On the shaft of a tiny brushed motor sits the first gear of a servo's train. The shaft is ground to 0.8 mm and ends 3 mm in front of the motor's face. The gear that it drives has 44 teeth of module 0.2, their profile shifted inward by half a module, a 9.05 mm tip diameter and a 20 degree pressure angle. Its axis is 5.3 mm away, and its teeth lie between 1.25 and 2.15 mm from the motor's face; a fixed wall fills the first 1.05 mm. The step must reduce the speed about 4.9 times. The motor runs 27,000 rpm and stalls at 0.00135 N m. The pinion must stay on the shaft without a key. We need 100,000 a year and have no gear-cutting machines.

44 / 4.9 gives nine teeth. So few would be undercut at 20 degrees, so the profile is shifted outward by half a module, to a tip diameter of 2.35 mm.

Between the tooth roots and the bore only 0.32 mm remains. A plastic ring that thin would relax on a press fit; brass keeps its grip. Drawn brass pinion wire brings its teeth with it, so the shop faces, drills, parts and reams it, and no gear cutting is needed.

The bore is 0.79 mm, 0.01 mm under the ground shaft, with a 0.1 mm lead-in. At 1.8 mm long, and pressed on until flush with the shaft's end, the pinion spans 1.2 to 3 mm from the motor's face. It covers the driven teeth and clears the wall. The tooth load is small: 0.00135 N m at 0.9 mm is 1.5 N.

The model, in FreeCAD:

```python
"""Pinion; origin in its end toward the motor, 1.2 mm in front of the motor's face."""

from math import acos, cos, hypot, pi, radians, sin, sqrt, tan

import FreeCAD as App
import Part
from FreeCAD import Vector

# Module, centres, then teeth, shift and tip diameter of pinion and of wheel; this pinion's mesh is the first
MESHES = [
    (0.2, 5.3, (9, 0.5, 2.35), (44, -0.5, 9.05)),
    (0.25, 6, (9, 0.75, 3), (38, -0.22, 10)),
    (0.35, 6, (8, 0.45, 3.75), (26, -0.3, 9.65)),
    (0.4, 6, (7, 0.45, 3.85), (22, 0.1, 9.75)),
]
PRESSURE_ANGLE, BACKLASH, TIP_CLEARANCE = 20, 0.02, 0.06  # the backlash comes off each gear
PINION_H, PINION_FIT = 1.8, 0.01  # its reamed bore is so much under the motor's ground shaft
MOTOR_SHAFT_D = 0.8
PINION_BORE = MOTOR_SHAFT_D - PINION_FIT


def polar(radius, angle):
    return Vector(radius * cos(angle), radius * sin(angle), 0)


def toothing(module, gear, root_r, first):
    """Involute teeth, radial under the base circle, with fully rounded roots; the first one points to the angle given."""
    teeth, shift, tip_d = gear
    alpha, step = radians(PRESSURE_ANGLE), 2 * pi / teeth
    pitch_r = module * teeth / 2
    base_r = pitch_r * cos(alpha)
    thickness = module * (pi / 2 + 2 * shift * tan(alpha)) - BACKLASH

    def half(radius):
        roll = acos(min(base_r / radius, 1))
        return thickness / (2 * pitch_r) + tan(alpha) - alpha - (tan(roll) - roll)

    # The root's circle touches both flanks at their feet
    gap = step / 2 - half(base_r)
    foot_r = root_r * cos(gap) / (1 - sin(gap))
    if foot_r > base_r:
        round_r = module / 2
        for _ in range(20):
            round_r = base_r * (step / 2 - half(root_r + round_r))
        foot_r = hypot(base_r, sqrt((root_r + round_r) ** 2 - base_r**2) - round_r)
    elif base_r - foot_r < module / 10:
        foot_r = base_r
    start_r = max(foot_r, base_r)
    flank = [start_r + (tip_d / 2 - start_r) * (k / 5) ** 1.5 for k in range(6)]
    tooth = []
    for side in (-1, 1):
        curve = Part.BSplineCurve()
        curve.interpolate([polar(r, side * half(r)) for r in flank])
        tooth.append(curve.toShape())
        if foot_r < base_r:
            tooth.append(Part.LineSegment(*[polar(r, side * half(r)) for r in (foot_r, base_r)]).toShape())
    tooth.append(Part.Arc(*[polar(tip_d / 2, side * half(tip_d / 2)) for side in (-1, 0, 1)]).toShape())
    tooth.append(
        Part.Arc(polar(foot_r, half(foot_r)), polar(root_r, step / 2), polar(foot_r, step - half(foot_r))).toShape()
    )
    outline = [
        edge.rotated(Vector(0, 0, 0), Vector(0, 0, 1), first + k * 360 / teeth) for k in range(teeth) for edge in tooth
    ]
    return Part.Face(Part.Wire(Part.sortEdges(outline)[0]))


def pinion_teeth(mesh, toward):
    """The pinion of a mesh, with a tooth toward its wheel."""
    module, centres, pinion, (_, _, wheel_d) = MESHES[mesh]
    return toothing(module, pinion, centres - wheel_d / 2 - TIP_CLEARANCE, toward)


pinion = pinion_teeth(0, 0).extrude(Vector(0, 0, PINION_H))
pinion = pinion.cut(Part.makeCylinder(PINION_BORE / 2, PINION_H))
pinion = pinion.cut(Part.makeCone(PINION_BORE / 2 + 0.1, PINION_BORE / 2, 0.1))

result = pinion
Part.show(result)
```
